Design the axle that carries and turns one roller of a beach machine. Places count from the frame's outer face, outward positive.

Inside the frame it runs in two 608 bearings (8 bore, 7 wide), at -7 to 0 and -45.4 to -38.4, with a loose spacer between their inner rings. A 60 tooth belt pulley, bore 8, sits at 1.6 to 17.6, with a washer between it and the bearing; its two M4 set screws are at 5.1. The printed roller has a 12.3 bore from 17.6 to 141.6, and a slot in its inner face takes a 4 mm cross pin at 22.6. Beyond 141.6 there is a deep recess for a nut.

The roller brings up to 50 N at 96 and takes up to 0.78 N m. The belt's middle is at 13.1; it runs straight up to the motor, so it pulls the same way as the ground pushes the roller. Drawing turns the axle some 50 times an hour. It must come off for repair. Wet salt sand all round. The machine has four, and we build one machine a year.

Salt water and a round part with close fits call for turned stainless 316. 303 turns more easily, but its sulphur makes it pit in salt water. The bar is 12 mm and its bright skin stays on the roller's length, which suits the 12.3 bore. The journal is 7.99, so bearings and pulley slide on.

The step from 12 to 8 at 17.6 is the stop for the whole stack. A nut on the inner M8 thread pulls bearings, spacer, washer and pulley against it. The 12 mm body ends at 141.6, level with the roller's seat, so the outer nut tightens on steel and not on plastic.

A flat, 3.5 from the axis and 8 long, takes one set screw. With its square ends it is the weakest place. On the pulley's radius of 19.1 mm, 0.78 N m makes the belt pull at least 41 N, so the stress is (50 N x 95 mm + 41 N x 12 mm) / 46.7 mm3 = 112 MPa, a little over half the 205 MPa yield of annealed bar. The axle turns, so this stress reverses at every turn, and the flat's square ends can double it to 224 MPa. 316 stands about 240 MPa for millions of turns in dry air, but far less in salt water. 1000 hours of drawing make only some 50 000 turns, which it bears even at full load; an endless life is not shown. A 4 mm cross hole holds the drive pin, which passes 0.78 N m to the roller without gripping the plastic. The length is 221, with 58 inside the frame.

CAD program (build123d, mm):

```python
"""Axle."""

from build123d import *

PULLEY_HUB_L, PULLEY_FLANGE_T, PULLEY_FACE = 7, 1, 7
PULLEY_L = PULLEY_HUB_L + 2 * PULLEY_FLANGE_T + PULLEY_FACE
WASHER = {2: (2.2, 5, 0.3), 3: (3.2, 7, 0.5), 6: (6.4, 12, 1.6), 8: (8.4, 16, 1.6)}
SHIM = WASHER[8][2]
ROLLER_L = 157
DISH_DEEP = 33
ROLLER_AT = SHIM + PULLEY_L
ROLLER_SEAT = ROLLER_L - DISH_DEEP
AXLE_L, AXLE_INSIDE = 221, 58
AXLE_D = 12
JOURNAL_D = 8
JOURNAL_PLAY = 0.01
JOURNAL_L = AXLE_INSIDE + ROLLER_AT
AXLE_BODY_END = JOURNAL_L + ROLLER_SEAT  # level with the roller's seat, so that the nut tightens on steel
AXLE_THREAD_L = 14
RELIEF_D = 6.2
RELIEF_L = 2.5
TIP_EDGE, BODY_EDGE = 0.8, 0.5
DRIVE_PIN_D = 4
DRIVE_PIN_AT = 5
SCREW_FLAT, SCREW_FLAT_L = 3.5, 8  # under the pulley's set screw
SCREW_FLAT_AT = AXLE_INSIDE + SHIM + PULLEY_HUB_L / 2
UP = (Align.CENTER, Align.CENTER, Align.MIN)
Y = Vector(0, 1, 0)


def facing(at, way):
    """A place whose z axis points that way."""
    return Plane(origin=at, z_dir=way).location


def holes(places, way, d, depth, lead_in=0.0):
    """Holes in the piece that is being built, from these places along way."""
    with Locations(*[facing(at, way) for at in places]):
        Cylinder(d / 2, depth, align=UP, mode=Mode.SUBTRACT)
        if lead_in:
            Cone(d / 2 + lead_in, d / 2, lead_in, align=UP, mode=Mode.SUBTRACT)


def block(xs, ys, zs, mode=Mode.ADD):
    """A block between these faces, on the piece that is being built."""
    with Locations([(sum(xs) / 2, sum(ys) / 2, sum(zs) / 2)]):
        Box(abs(xs[1] - xs[0]), abs(ys[1] - ys[0]), abs(zs[1] - zs[0]), mode=mode)


def axle_profile():
    """Radius and place along the axle, from the tip inside the frame."""
    journal, thread, body, c = (JOURNAL_D - JOURNAL_PLAY) / 2, JOURNAL_D / 2, AXLE_D / 2, TIP_EDGE
    return [(thread - c, 0), (thread, c), (thread, AXLE_THREAD_L), (journal, AXLE_THREAD_L), (journal, JOURNAL_L), (body, JOURNAL_L), (body, AXLE_BODY_END - BODY_EDGE), (body - BODY_EDGE, AXLE_BODY_END),
            (RELIEF_D / 2, AXLE_BODY_END), (RELIEF_D / 2, AXLE_BODY_END + RELIEF_L), (thread, AXLE_BODY_END + RELIEF_L), (thread, AXLE_L - c), (thread - c, AXLE_L)]


with BuildPart() as axle:
    with BuildSketch(Plane.XZ):
        Polygon((0, 0), *axle_profile(), (0, AXLE_L), align=None)
    revolve(axis=Axis.Z)
    holes([(0, AXLE_D / 2, JOURNAL_L + DRIVE_PIN_AT)], -Y, DRIVE_PIN_D, AXLE_D)
    block((-AXLE_D, AXLE_D), (SCREW_FLAT, AXLE_D), (SCREW_FLAT_AT - SCREW_FLAT_L / 2, SCREW_FLAT_AT + SCREW_FLAT_L / 2), Mode.SUBTRACT)

result = axle.part
```
